- The last gear of a camera head's tilt drive, turning ±30° with hard stops at 34.1°.
- Datum: the tilt axis x, from the head's middle.
- Worm: right-hand, single start, module 0.8, pitch Ø9.6, thread 11 mm long and 0.2 mm thinner than standard. It crosses at x = 15.5, 18.8 mm below the axis.
- Right: a shaft end, Ø8.6 narrowing to 8.26, with two flats that face front and rear at 0° tilt, 6.4 mm apart at x = 24.2 and 6.06 at x = 17.7, drawn in by a 2 mm tapping screw. No play is allowed.
- Left: a cam's Ø8 D-shaped plug, its flat 0.7 mm deep and toward the head's rear, enters from x = 2.6 to 6.6.
- A spring set of Ø12 bore pushes with 25 N against a shoulder at x = 21.7.
- Stop ribs in the housing: 6 mm wide, at x = 4.5 and 9, starting 5.8 mm above the axis.
- Worst tooth load 61 N, when someone presses the camera. Greased. 20,000 a year.

Centres of 18.8 mm less the worm's 4.8 mm leave a 14 mm pitch radius, which is 35 teeth. Only a sector is needed: 68.2° of travel passes 6.6 teeth and the worm covers 4.4 more, so I keep 11.

Acetal runs well on a greased worm and moulds in one piece with hub, stops and sockets. The teeth are 4.5 mm wide and use the 0.2 mm that the worm gives up. With 61 N at one tooth's tip the root sees 6 × 61 × 1.8 / (4.5 × 1.68²) = 52 MPa. That is close to the limit, so it must be tested. The sum leaves out the corners at the roots, and acetal cracks from a notch. So they have a 0.2 mm radius, which fits in the 0.2 mm clearance beyond the worm's thread. The stress still peaks there above the sum, so the test must put the full 61 N on one tooth's tip.

The teeth twist by only 1.5° across their width to follow the worm, so the toothed insert in the mould must turn slightly as it releases them.

The shaft's socket tapers with the flats and is 0.08 mm tighter, so the screw wedges out all play. Two lugs along the hub meet the ribs flat at 34.1°.

CAD program (CadQuery, mm):

```python
"""Worm wheel. z runs along the tilt axis, from the middle of the teeth at the brief's x = 15.5; here +x points down to the worm and +y to the head's rear."""

from math import acos, asin, atan2, cos, degrees, hypot, pi, radians, sin, sqrt, tan
import cadquery as cq

TILT_TRAVEL = 30
FINE_DRAFT = 0.5
RIB = 1.2
LEAD_IN = 0.3
SLIP = 0.1
RUNNING = 0.2
PRESS = 0.04
PILOT_D = 1.6
SCREW_GRIP = 4
WORM_MODULE = 0.8
PRESSURE_ANGLE = 20
WHEEL_BACKLASH = 0.06
TOOTH_SHARE = 0.2  # the acetal wheel's teeth are thicker by this, and the brass worm's thread thinner
TOOTH_ROOT_R = 0.2  # rounds the corners at the wheel's tooth roots, within the clearance beyond the worm's thread
WHEEL_TEETH = 35
SECTOR_TEETH = 11
LEVER_LIFT = 16
LEVER_OPERATE = 9
TILT_NOSE_R, TILT_HINGE_R = 19, 8  # from the cam's axis to its nose's centre, and to the lever's hinge
TILT_OVERRUN = abs(degrees(asin(TILT_HINGE_R / TILT_NOSE_R * sin(radians(LEVER_LIFT - LEVER_OPERATE)))) - LEVER_LIFT + LEVER_OPERATE)
TILT_STOP = TILT_TRAVEL + TILT_OVERRUN
COLLAR_BOSS_X = 23.5
JOURNAL_END_X = 24.2
TANG_D = 8.6
TANG_AF = 6.4
TANG_END_X = 17.7
TANG_DRAFT = 1.5
STOP_RIB_W = 6
WORM_X = 15.5
WORM_PITCH_D = 9.6
WHEEL_R = WORM_MODULE * WHEEL_TEETH / 2
SHIM_T = 0.5
WHEEL_W, WHEEL_RIM_R, WHEEL_WEB_T, WHEEL_RING_D, WHEEL_HUB_D, WHEEL_HUB_X = 4.5, 10.8, 2.4, 14, 10.4, 3
WHEEL_STOP_L, WHEEL_STOP_T = 7.5, 2.4
SLEEVE_D = 11.8
DOG_D = 8
DOG_FLAT = 0.7
TILT_WASHER = (12.2, 18, 0.2, 0.8)  # 1.38 high when free, so it presses with 25 N
WASHER_X = COLLAR_BOSS_X - SHIM_T - TILT_WASHER[3]


def slope(height, angle):
    return height * tan(radians(angle))


def polar(radius, angle):
    return radius * cos(radians(angle)), radius * sin(radians(angle))


def taper(d, h, z=0):
    """A drafted boss or cored hole, d across at its start, running up by h (down if h is negative)."""
    way = 1 if h > 0 else -1
    return cq.Workplane(obj=cq.Solid.makeCone(
        d / 2, d / 2 - slope(abs(h), FINE_DRAFT), abs(h), cq.Vector(0, 0, z), cq.Vector(0, 0, way)))


def sector(radii, span):
    inner, outer = radii
    return (
        cq.Workplane("XY")
        .moveTo(*polar(inner, -span / 2))
        .lineTo(*polar(outer, -span / 2))
        .threePointArc((outer, 0), polar(outer, span / 2))
        .lineTo(*polar(inner, span / 2))
        .threePointArc((inner, 0), polar(inner, -span / 2))
        .close()
    )


def d_section(d, flat, z=0):
    """A round with a flat of that depth toward +y."""
    r, y = d / 2, d / 2 - flat
    x = sqrt(r ** 2 - y ** 2)
    return cq.Workplane("XY", origin=(0, 0, z)).moveTo(-x, y).threePointArc((0, -r), (x, y)).close()


def tang(z, x, tight=0):
    """The section of a trunnion's two-flatted end, x from the middle of the tilt axis; its socket's is smaller by tight."""
    less = 2 * slope(JOURNAL_END_X - x, TANG_DRAFT) + tight
    r, flat_y = (TANG_D - less) / 2, (TANG_AF - less) / 2
    flat_x = sqrt(r ** 2 - flat_y ** 2)
    return (
        cq.Workplane("XY", origin=(0, 0, z))
        .moveTo(-flat_x, -flat_y)
        .lineTo(flat_x, -flat_y)
        .threePointArc((r, 0), (flat_x, flat_y))
        .lineTo(-flat_x, flat_y)
        .threePointArc((-r, 0), (-flat_x, -flat_y))
        .close()
        .val()
    )


def gear_sector(span):
    """Involute teeth on a rim, the middle one on +x."""
    pressure, step = radians(PRESSURE_ANGLE), 360 / WHEEL_TEETH
    base_r, tip_r, root_r = WHEEL_R * cos(pressure), WHEEL_R + WORM_MODULE, WHEEL_R - 1.25 * WORM_MODULE
    flank_r = (root_r + 2 * tip_r) / 3 - WORM_MODULE / 4
    thick = WORM_MODULE * pi / 2 - WHEEL_BACKLASH + TOOTH_SHARE

    def half(r):
        roll = acos(min(base_r / r, 1))
        return degrees(thick / (2 * WHEEL_R) + tan(pressure) - pressure - tan(roll) + roll)

    start = -span / 2
    outline = cq.Workplane("XY").moveTo(*polar(WHEEL_RIM_R, start)).lineTo(*polar(root_r, start))
    for k in range(SECTOR_TEETH):
        at = (k + 0.5) * step - span / 2
        end = at - half(root_r)
        outline = (
            outline
            .threePointArc(polar(root_r, (start + end) / 2), polar(root_r, end))
            .threePointArc(polar(flank_r, at - half(flank_r)), polar(tip_r, at - half(tip_r)))
            .threePointArc(polar(tip_r, at), polar(tip_r, at + half(tip_r)))
            .threePointArc(polar(flank_r, at + half(flank_r)), polar(root_r, at + half(root_r)))
        )
        start = at + half(root_r)
    outline = (
        outline
        .threePointArc(polar(root_r, (start + span / 2) / 2), polar(root_r, span / 2))
        .lineTo(*polar(WHEEL_RIM_R, span / 2))
        .threePointArc((WHEEL_RIM_R, 0), polar(WHEEL_RIM_R, -span / 2))
        .close()
    )
    face = cq.Face.makeFromWires(outline.val())

    def at_root(v):  # the sector's ends stay square
        p = v.Center()
        return hypot(p.x, p.y) < WHEEL_R and abs(degrees(atan2(p.y, p.x))) < span / 2 - step / 20

    return face.fillet2D(TOOTH_ROOT_R, [v for v in face.Vertices() if at_root(v)]).outerWire()


hub_end, floor, mouth_x = WHEEL_HUB_X - WORM_X, TANG_END_X - WORM_X, JOURNAL_END_X - RUNNING
mouth_z = mouth_x - WORM_X
span, twist = 360 * SECTOR_TEETH / WHEEL_TEETH, degrees(WHEEL_W * WORM_MODULE / WORM_PITCH_D / WHEEL_R)

rim = gear_sector(span)
teeth = cq.Solid.makeLoft(
    [rim.moved(cq.Location((0, 0, side * WHEEL_W / 2), (0, 0, 1), side * twist / 2)) for side in (-1, 1)], True)

wheel = (
    cq.Workplane(obj=teeth)
    .union(sector((DOG_D / 2, WHEEL_RIM_R + RIB), span - 2 * twist).extrude(WHEEL_WEB_T / 2, both=True))
    .union(taper(WHEEL_HUB_D, hub_end))
    .union(taper(WHEEL_RING_D, WASHER_X - SHIM_T - WORM_X))  # seat and pilot for the wave washer
    .union(taper(SLEEVE_D + SLIP, mouth_z))
)

# hard stops: they come flat against the ribs in the housing's crown
for side in (-1, 1):
    stop = (
        cq.Workplane("XY")
        .transformed(rotate=(0, 0, -side * TILT_STOP))
        .center(-WHEEL_STOP_L / 2, side * (STOP_RIB_W + WHEEL_STOP_T) / 2)
        .rect(WHEEL_STOP_L, WHEEL_STOP_T)
        .extrude(hub_end, taper=FINE_DRAFT)
    )
    wheel = wheel.union(stop)

# the tapered socket for a trunnion's end, and the hole for its screw
socket = cq.Solid.makeLoft([
    tang(floor, TANG_END_X, 2 * PRESS),
    tang(mouth_z - LEAD_IN, mouth_x - LEAD_IN, 2 * PRESS),
    tang(mouth_z, mouth_x, -LEAD_IN),
], True)
dog = d_section(DOG_D - 2 * PRESS, DOG_FLAT, hub_end).extrude(floor - SCREW_GRIP - hub_end, taper=FINE_DRAFT)
wheel = wheel.cut(cq.Workplane(obj=socket)).cut(taper(PILOT_D, -SCREW_GRIP, floor)).cut(dog)

result = wheel
```
